Each of a robot's three wrist joints has its drive in one of these, so 180 a year are needed. From the output end, z = 0: a lip seal Ø110 × 6 sits in the mouth, then a Ø107 gear unit on a seat at z = 32, with ten M5 screws on Ø96 and a Ø85 motor behind. On the +y side, at z = 75, the neighbour's Ø101 spigot enters 17 mm deep from y = 85, with twelve radial M5 threads 8.5 mm in and a Ø4 dowel at 45 mm radius, toward +x. A rubber band, Ø116 outside, covers the screws. The harness comes in through this side too, and runs up beside the motor to the drive board. A drive plate with its underside at z = 126 gives off 5 W through a soft pad at 110°. Four M3 posts at 48 mm radius end at z = 130: 10 mm long at 45° and 135°, 35 mm at 225° and 315°. A gasketed cover meets the housing on a plane tilted 21° through z = 110, high toward +y. Loads reach 200 N m; IP54; low weight counts.

Weight at the arm's end costs payload, so I keep the walls to 4.5 mm and the skin to Ø116, which leaves 4.5 mm round the gear. It is a cored sand casting in A356; 180 a year don't pay for a die-casting tool.

The gear seats on an 18 mm thick ring. At 200 N m each M5 would carry 200 / (10 × 0.048) = 417 N in shear, so the clamped face holds easily. The branch ends in a Ø113 sleeve with an H7 bore and countersunk radial holes.

The slanted end needs care. Where the plane cuts the flared crotch, the wall would wander out from under the gasket, so an inner lip, bored to Ø106, gives it a seat all round. Four cast lugs carry the posts. A ledge 26 mm wide stands 0.8 mm below the drive plate and takes its heat through the squeezed pad. The tilted plane cuts off the ledge's inner corner on the -x side, so about 30 mm² of the 22 × 9 mm pad has no seat. With 5 W/mK the pad's resistance rises from 0.0008 / (5 × 0.000198) = 0.81 K/W to 0.0008 / (5 × 0.000168) = 0.95 K/W; at 5 W that is 0.7 K more, so I leave it.

CAD program (build123d, mm):

```python
"""Wrist housing."""

import math
from functools import cache
from types import SimpleNamespace
from build123d import *

BAND = 17
SEAM_GAP = 0.5  # between a turning housing and the sleeve and band of its neighbour
EDGE_BREAK = 0.4  # on every cut edge that a hand meets; drawn on rims and holes, and left to the programs on free-form outlines
ELBOW_END_WALL = 10.5
GEAR_PILOT = 4
PLATE_T = 4.76
SINK_T = 6.35
STANDOFF = 8
DOWEL_PLAY = 0.1  # round a dowel's free end: the spigot centres a link, and the dowel only clocks it
CORE_FILLET = 3
HEAD_SINK = 0.4
SEAL_SHOULDER, BEARING_LIP, WAVE_RECESS = 3, 1.5, 2  # SEAL_SHOULDER: from the shaft seal to the front bearing
CARRIER_ENGAGED = 4.5
TRACK_GAP = 0.5
READ_GAP = 3
TUBE_BEARING_IN = 2.5
GRIP_WEB = 1.5
LEDGE_W = 26
LEDGE_T = 9
SHELL_GAP = 0.8
LUG_STOCK = 1.5
SEAT_LUG_W = 26
RIM_LIP = 5
PITCH = {2.5: 0.45, 3: 0.5, 4: 0.7, 5: 0.8, 6: 1, 8: 1.25, 10: 1.5, 14: 2}
CLEARANCE = {3: 3.4, 4: 4.5, 5: 5.5, 6: 6.6, 8: 9, 10: 11, 14: 15.5}
SUNK_HEAD = {3: (6.72, 2), 4: (8.96, 2.5), 5: (11.2, 3), 6: (13.44, 4)}  # ISO 10642: head, key


class Joint:
    """One size of joint. The places along its axis follow from the lengths of its parts."""

    def __init__(self, **sizes):
        self.__dict__.update(sizes)
        self.ring_end = self.gear_seat + self.ring
        self.boss_end = self.race_end + 4
        self.wall_z = self.gear_end + GEAR_PILOT
        self.seal_z = self.gear_end + 0.5
        self.seal_end = self.seal_z + self.shaft_seal[2]
        self.bearing_z = self.seal_end + SEAL_SHOULDER
        self.bearing_end = self.bearing_z + self.front_bearing[2]
        self.carrier_z = self.bearing_z - (self.carrier_screw[1] - CARRIER_ENGAGED)
        self.carrier_d, self.carrier_pcd = self.front_bearing[1] + 15, self.front_bearing[1] + 8
        self.winding_z = self.bearing_end + BEARING_LIP + 1
        self.stack_z = self.winding_z + self.end_turns
        self.winding_end = self.stack_z + self.stack + self.end_turns
        self.rear_z = self.winding_end + 1
        self.motor_end = self.rear_z + 2
        self.rear_end = self.rear_z + self.rear_t
        self.brake_end = self.rear_end + self.brake_t
        self.wave_end = self.gear_end - 1
        self.wave_z = self.wave_end - self.wave
        self.shaft_z, self.shaft_end = self.wave_end - WAVE_RECESS, self.brake_end + TRACK_GAP + self.track_h
        self.track_z = self.shaft_end + TRACK_GAP + self.track_h
        self.plate_z = self.track_z + READ_GAP
        self.spacer = round(self.plate_z - self.rear_end)
        self.tube_d, self.tube_end = self.tube_bearing[0], self.plate_z + TUBE_BEARING_IN
        self.tube_flat = self.tube_d / 2 + 0.2
        # With a heat sink of its own, the board stands on that, and not on the reader's plate.
        self.drive_z, self.plate_t, self.grip_web = (self.deck_z, PLATE_T, SINK_T) if self.sink_d else (self.plate_z, SINK_T, GRIP_WEB)
        self.drive_end, self.board_z = self.drive_z + SINK_T, self.drive_z + STANDOFF
        # A plate with an ear lies over its ledge; one that is too wide for the cap end comes with the cartridge, and lies under its ledges.
        self.ledge_z = self.drive_z - SHELL_GAP if self.ear else self.drive_end + SHELL_GAP
        self.shoulder_bore = self.motor_d + 1


def polar(r, angle):
    return r * math.cos(math.radians(angle)), r * math.sin(math.radians(angle))


def plug_size(piece, size, wire_z, pins=0, pitch=0, drill=0, row=0, tabs=0):
    """A plug in its board socket: (width, length, height), the height of its wires, the pins that pass the board `row` behind its wire face,
    and the tabs that pass it so far ahead of the pins."""
    return SimpleNamespace(piece=piece, size=size, wire_z=wire_z, pins=pins, pitch=pitch, drill=drill, row=row, tabs=tabs)


def strand(d, colour, x, y=0):
    return SimpleNamespace(d=d, colour=colour, x=x, y=y)


def loose_strands(name, power_d, colours, xs, loop):
    """Two power wires and the bus in a row, with a stop wire on each side of the bus. `loop` is the outside of their clip."""
    power = [strand(power_d, colour, x) for colour, x in zip(colours, xs)]
    stops = [strand(STOP_D, colour, xs[2], side * STOP_ASIDE) for colour, side in (("yellow", 1), ("pink", -1))]
    return SimpleNamespace(name=name, strands=[*power, strand(BUS_D, "violet", xs[2]), *stops], bend=math.ceil(2 * BEND * power_d) / 2, loop=loop)


XT30, MR30 = plug_size("Wrist harness plug", (11, 24, 5.5), 2.7, 2, 5, 1.9, 22, 10), plug_size("Wrist motor plug", (13, 24, 5.5), 2.7, 3, 3.5, 1.9, 22, 10)
CONTROL_PLUG = plug_size("Control plug", (12.5, 12, 6), 2.8, pitch=1.5)
BEND, BUS_D, STOP_D, STOP_ASIDE = 3.15, 2.2, 1.2, 2.5  # BEND: a cable's radius in diameters
LIGHT = loose_strands("Light", 2.2, ("red", "black"), (-3.4, -0.4, 2.8), 12)
WRIST_BOARD = SimpleNamespace(
    name="Wrist", d=85, hole=16, pcd=77, pad=(12, 7, 2), bridges=[(-22.5, 17, 180), (-13, 25, 180), (-22, -17, 0)], notches=[],
    plugs=dict(shaft=(XT30, -1.5, -15, 90), branch=(XT30, 1, 41.5, 90), motor=(MR30, -42, 0, 180),
               shaft_control=(CONTROL_PLUG, 27, 0, 180), branch_control=(CONTROL_PLUG, 15.5, 37, 90)),
    lead_angle=25, signal_r=41, rise=dict(branch=48.5, branch_control=46, motor=47, signal=49.2), shaft_wires=LIGHT, branch_wires=LIGHT)
WRIST = Joint(
    name="Wrist", od=116, wall=4.5, length=151, branch_z=75, branch=68, blend=67, branch_rim=10,
    slant=21, slant_z=110, cap_top_d=111, cap_edge=17, cap_wall=2.2, inset_d=66, inset=3, inset_blend=3, cap_pcd=96, cap_screw=(3, 8), mouth_d=106,
    deck_z=130, lugs=[(45, 10), (135, 10), (225, 35), (315, 35)], lug_r=48, lug_m=3, ledges=[110], ledge_r=41.5, ledge_d=105.5, ear=True,
    sleeve_d=113, spigot_d=101, spigot=17, throat_d=80, seam_z=-8.5, seam_screw=(5, 16), seam_screws=12, dowel=(4, 10), dowel_r=45,
    lip_seal=(95, 110, 6), web_d=62, web_z=-11, output_d=64, output_pcd=42, output_screw=(8, 20),
    gear=25, ratio=100, gear_d=107, gear_body=85, gear_flange=10, gear_seat=32, gear_end=44, ring=18, race_end=18, rollers=(64, 9, 3.6),
    gear_pcd=96, gear_screw=(5, 20), gear_screws=10, spline_d=63, pilot_d=69, wave=10, wave_pcd=26, wave_screw=(3, 16),
    motor_d=85, stator_d=68, gap_d=42, rotor_bore=33, stack=22, end_turns=4, tie_pcd=77, tie_bolt=(4, 65), rear_t=9,
    shaft_seal=(32, 42, 4), front_bearing=(35, 47, 7), rear_bearing=(30, 42, 7), tube_bearing=(15, 21, 4), bearings=("6807", "6806", "6702"),
    shaft_bore=20, hub_d=29, hub_flats=27, tail_d=26.5, spring_gap=1, washer=(0.6, 4, 0.6), snap_groove=33.9, carrier_screw=(3, 8),
    tube_seal=(18, 24, 3), tube=(19.05, 3.175), ring_seat=16.5, grip=(15, 13), guard=(12, 14, 20), coil=(26, -25),
    brake_d=58, brake_t=13, brake_pcd=51, brake_screw=(3, 20), phase_wire=1.6, lead_r=30.9,
    track_d=43, output_track_d=33, track_h=4, set_screw=(2.5, 5),
    plate_screw=(3, 12), spacer_pcd=75, plate_d=85, plate_notches=[], board=WRIST_BOARD, sink_d=0,
    motor_nm=1.35, motor_kt=0.17, brake_nm=2, tilt_nm=156, rated=100, peak=200,
    grams=dict(outer=600, inner=340, flex=60, spline=290, wave=210, stator=370, rotor=100, brake=190, disc=30, front=29, rear=24, tube=4))


def chamfered(profile):
    """The corners of a turned section (diameter, z); a third number is a chamfer on that corner."""
    corners = []
    for before, (d, z, *chamfer_size), after in zip(profile[-1:] + profile[:-1], profile, profile[1:] + profile[:1]):
        for other in (before, after) if chamfer_size else ():
            step = chamfer_size[0] / math.hypot((other[0] - d) / 2, other[1] - z)
            corners.append((d + (other[0] - d) * step, z + (other[1] - z) * step))
        if not chamfer_size:
            corners.append((d, z))
    return corners


def turned(profile):
    with BuildPart() as body:
        with BuildSketch(Plane.XZ) as section:
            Polygon(*[(d / 2, z) for d, z in chamfered(profile)], align=None)
        revolve(section.sketch, Axis.Z)
    return body.part


def ring(bore, outside, z0, z1):
    return turned([(bore, z0), (outside, z0), (outside, z1), (bore, z1)])


def radial(d, z, angle):
    """A place on a round face, with its +z pointing outward."""
    return Rot(0, 0, angle) * Pos(d / 2, 0, z) * Rot(0, 90, 0)


def circle_of(pcd, count, z, start=0, up=True):
    """Places on a bolt circle. A place's +z points out of the hole, which is where a screw's head sits."""
    return [Pos(*polar(pcd / 2, start + 360 * k / count), z) * Rot(0 if up else 180, 0, 0) for k in range(count)]


def cut(tool, places=(Location(),)):
    add([place * tool for place in places], mode=Mode.SUBTRACT)


def tap_depths(m, engaged):
    """Depth of the thread and of its drilled hole for a screw that goes in so far."""
    thread = math.ceil(2 * (engaged + 1.6 * PITCH[m])) / 2
    return thread, thread + math.ceil(4 * PITCH[m]) / 2


def tap_drill(m):
    return round(m - PITCH[m] + 0.001, 1)


def drilled(d, depth):
    return turned([(0, 1), (d, 1), (d, -depth), (0, -depth - 0.3 * d)])


def tapped(m, engaged):
    thread, hole = tap_depths(m, engaged)
    return turned([(0, 1), (m, 1), (m, -thread), (tap_drill(m), -thread), (tap_drill(m), -hole), (0, -hole - 0.3 * tap_drill(m))])


def through(d, depth):
    return ring(0, d, -depth - 0.5, 0.5)


def broken_rim(d):
    """Takes the outer edge off a round face at z = 0."""
    return turned([(d - 2 * EDGE_BREAK - 0.4, 0.2), (d + 0.4, 0.2), (d + 0.4, -EDGE_BREAK - 0.2)])


def sunk_mouth(m):
    return SUNK_HEAD[m][0] + 2 * HEAD_SINK


def countersunk(m, depth):
    mouth = sunk_mouth(m)
    return turned([(0, 0.2), (mouth + 0.4, 0.2), (CLEARANCE[m], (CLEARANCE[m] - mouth) / 2), (CLEARANCE[m], -depth - 1), (0, -depth - 1)])


def dowel_hole(j):
    return drilled(j.dowel[0] + DOWEL_PLAY, j.dowel[1] / 2 + 1)


def seam_places(j, d):
    """The ring of radial screws in a seam, at diameter d."""
    return [radial(d, j.seam_z, 360 * (k + 0.5) / j.seam_screws) for k in range(j.seam_screws)]


def sleeve(j, band, at=Location()):
    """The socket of a link for an output flange: H7 bore with a shoulder, a dowel hole and countersunk radial holes under the band."""
    add(at * turned([(j.throat_d, -band), (j.sleeve_d, -band), (j.sleeve_d, -SEAM_GAP, 0.3), (j.throat_d, -SEAM_GAP)]))
    cut(turned([(0, -j.spigot), (j.spigot_d, -j.spigot), (j.spigot_d, -SEAM_GAP - 0.5), (j.spigot_d + 2, 0), (0, 0)]), [at])
    cut(countersunk(j.seam_screw[0], (j.sleeve_d - j.spigot_d) / 2), [at * place for place in seam_places(j, j.sleeve_d)])
    cut(dowel_hole(j), [at * Pos(j.dowel_r, 0, -j.spigot)])


def branch_frame(j, beyond=0):
    """The frame on a housing's branch, with z pointing out of it."""
    return Pos(0, j.branch + beyond, j.branch_z) * Rot(-90, 0, 0)


def slant_frame(j, above=0):
    return Pos(0, 0, j.slant_z) * Rot(j.slant, 0, 0) * Pos(0, 0, above)


@cache
def tee(r, blend, z0, z1, zb, reach, end=0):
    """A barrel along z with a branch of the same radius along +y at zb. The crotches are quarter tori that run out `blend` from both axes.
    With `end`, the barrel closes at z1 with that edge radius, and its back flows into the branch."""
    arc, diagonal = Edge.make_three_point_arc, math.sqrt(0.5)
    low, high, top, sag = zb - blend, zb + blend, z1 - end, blend * (1 - diagonal)
    front = lambda z: Edge.make_circle(r, Plane.XY.offset(z), 0, 180)
    back = lambda z: Edge.make_circle(r, Plane.XY.offset(z), 180, 360)
    mouth = lambda y, way: Edge.make_circle(r, Plane((0, y, zb), (1, 0, 0), (0, 1, 0)), 90 + 90 * way, 270 + 90 * way)
    crotch = lambda x, way: arc((x, 0, zb + way * blend), (x, sag, zb + way * sag), (x, blend, zb))
    faces = [Face(Wire([front(z0), back(z0)])), Face.extrude(back(z0), (0, 0, top - z0)), Face.extrude(front(z0), (0, 0, low - z0)),
             Face.revolve(front(low), 90, Axis((0, blend, low), (-1, 0, 0))),
             *(Face.extrude(mouth(blend, way), (0, reach - blend, 0)) for way in (1, -1)), Face(Wire([mouth(reach, 1), mouth(reach, -1)]))]
    if not end:
        faces += [Face.revolve(front(high), 90, Axis((0, blend, high), (1, 0, 0))), Face.extrude(front(high), (0, 0, z1 - high)), Face(Wire([front(z1), back(z1)]))]
        faces += [Face(Wire([crotch(x, -1), crotch(x, 1), Edge.make_line((x, 0, low), (x, 0, high))])) for x in (r, -r)]
        return Solid(Shell(faces)).fix()
    flat, tall = r - end, z1 - zb
    # control rows along the branch: y, half the width of the flat, height over the branch axis
    spans = [[(0, flat, tall), (0.45 * flat, flat, tall), (0.83 * flat, 0.8 * flat, tall), (1.03 * flat, 0.36 * flat, tall)],
             [(1.03 * flat, 0.36 * flat, tall), (1.18 * flat, 0.03 * flat, tall), (0.82 * blend, 0, r), (blend, 0, r)]]
    flank = lambda s, rows: Edge.make_bezier(*[(s * r, y, zb + h - r + w) for y, w, h in rows])
    ridge = lambda s, rows: Edge.make_bezier(*[(s * w, y, zb + h) for y, w, h in rows])
    faces.append(Face.revolve(arc((r, 0, top), (flat + end * diagonal, 0, top + end * diagonal), (flat, 0, z1)), 180, Axis((0, 0, 0), (0, 0, -1))))
    for s in (1, -1):
        for rows in spans:
            net = [[(s * r, y, zb + h - r + w), (s * r, y, zb + h), (s * w, y, zb + h)] for y, w, h in rows]
            faces.append(Face.make_bezier_surface(net, [[1, diagonal, 1]] * 4))
        faces.append(Face(Wire([crotch(s * r, -1), flank(s, spans[1]), flank(s, spans[0]), Edge.make_line((s * r, 0, low), (s * r, 0, top))])))
    y, w, _ = spans[1][0]
    faces.append(Face(Wire([arc((flat, 0, z1), (0, -flat, z1), (-flat, 0, z1)), ridge(1, spans[0]), Edge.make_line((w, y, z1), (-w, y, z1)), ridge(-1, spans[0])])))
    faces.append(Face.make_surface_from_curves(ridge(1, spans[1]), ridge(-1, spans[1])))
    return Solid(Shell(faces)).fix()


def lug_places(j, posts=(False, True)):
    """The machined seats of the lugs without and with posts."""
    return [Rot(0, 0, angle) * Pos(j.lug_r, 0, j.deck_z - post) for angle, post in j.lugs if bool(post) in posts]


def lug_sizes(j):
    """Radius of a lug's nose, its thickness, and the spot face under a post."""
    return j.lug_m + 1, 2 * j.lug_m + 2, 2 * j.lug_m + 3


def lug(j, width=0):
    """As cast; it runs out into the wall."""
    nose, thickness, _ = lug_sizes(j)
    with BuildPart() as body:
        with BuildSketch(Plane.XY.offset(-thickness)):
            with Locations((j.od / 6 - nose, 0)):
                RectangleRounded(j.od / 3, width, nose) if width else SlotOverall(j.od / 3, 2 * nose)
        extrude(amount=thickness + LUG_STOCK)
    return body.part


def ledge_face(j):
    """The plane of a housing's ledges, with z toward the drive plate."""
    return Pos(0, 0, j.ledge_z) * Rot(0 if j.ear else 180, 0, 0)


def ledge(j):
    """As cast, with its nose at x = 0; it runs out into the wall."""
    with BuildPart() as body:
        with BuildSketch(Plane.XY.offset(-LEDGE_T)):
            RectangleRounded(j.od / 2, LEDGE_W, 2, align=(Align.MIN, Align.CENTER))
        extrude(amount=LEDGE_T + LUG_STOCK)
    return body.part


def ledge_places(j, x=0, z=0):
    return [Rot(0, 0, angle) * ledge_face(j) * Pos(j.ledge_r + x, 0, z) for angle in j.ledges]


def rim_lip(j):
    """Where the slant cuts the flared crotch, the wall grows inward, so that the gasket has a seat all round."""
    with BuildPart() as lip:
        add(ring(j.mouth_d, 2 * j.od, j.ring_end, j.length + 20))
        split(lip.part, Plane(slant_frame(j, -RIM_LIP)), Keep.TOP)
    return lip.part


def housing_room(j, throat_d, past=1):
    """The cored room of a T housing: all behind the gear's seat ring, and the cable way through the branch."""
    r, end = j.od / 2 - j.wall, getattr(j, "end_edge", 0)
    with BuildPart() as way:
        add(branch_frame(j) * ring(0, throat_d, -j.branch + 20, past))
        cut(ring(0, j.od - 4, 0, j.ring_end))
    with BuildPart() as room:
        add(tee(r, j.blend, 0, j.length - ELBOW_END_WALL if end else j.length + 10, j.branch_z, j.branch, end and end - j.wall))
        split(room.part, Plane.XY.offset(j.ring_end), Keep.TOP)
        split(room.part, Plane(branch_frame(j, -j.branch_rim)), Keep.BOTTOM)
        fillet({*room.faces().sort_by(Axis.Z)[0].edges(), *room.faces().sort_by(Axis.Y)[-1].edges()}, CORE_FILLET)
        add(way.part)
        if hasattr(j, "mouth_d"):
            cut(rim_lip(j))
        for at, (_, post) in zip(lug_places(j), j.lugs):
            cut(lug(j, 0 if post else SEAT_LUG_W), [at])
        if j.ledges:
            cut(ledge(j), ledge_places(j))
    return room.part


def gear_bore(j):
    """Seats of the lip seal and the gear (H7), the shoulder, and the way for the motor."""
    _, seal_d, seal_t = j.lip_seal
    return [(seal_d + 3, -1), (seal_d, 0.5), (seal_d, seal_t + 0.5), (j.gear_d + 1, seal_t + 0.5), (j.gear_d, seal_t + 1), (j.gear_d, j.gear_seat),
            (j.shoulder_bore + 1, j.gear_seat), (j.shoulder_bore, j.gear_seat + 0.5), (j.shoulder_bore, j.ring_end + 1)]


def gear_places(j, z):
    return circle_of(j.gear_pcd, j.gear_screws, z, 180 / j.gear_screws, up=False)


def gear_engaged(j):
    return j.gear_screw[1] - j.gear_flange


def housing(j, throat_d):
    end = getattr(j, "end_edge", 0)
    with BuildPart() as part:
        add(tee(j.od / 2, j.blend, 0, j.length, j.branch_z, j.branch, end))
        if not end:
            split(part.part, Plane(slant_frame(j)), Keep.BOTTOM)
        cut(housing_room(j, throat_d))
        cut(turned([(0, -1), *gear_bore(j), (0, j.ring_end + 1)]))
        cut(broken_rim(j.od), [Rot(180, 0, 0)])
        cut(tapped(j.gear_screw[0], gear_engaged(j)), gear_places(j, j.gear_seat))
        if j.lugs:
            _, thickness, spot = lug_sizes(j)
            cut(ring(0, spot, 0, LUG_STOCK + 1), lug_places(j, [True]))
            cut(through(j.lug_m, thickness), lug_places(j))
        if j.sink_d:
            cut(ring(0, j.sink_d + 1, j.deck_z, j.length))
        else:
            cut(ring(0, j.ledge_d, 0, LUG_STOCK + 1), [ledge_face(j)])
    return part.part


with BuildPart() as part:
    add(housing(WRIST, WRIST.throat_d))
    sleeve(WRIST, BAND, branch_frame(WRIST, BAND))

result = part.part
```
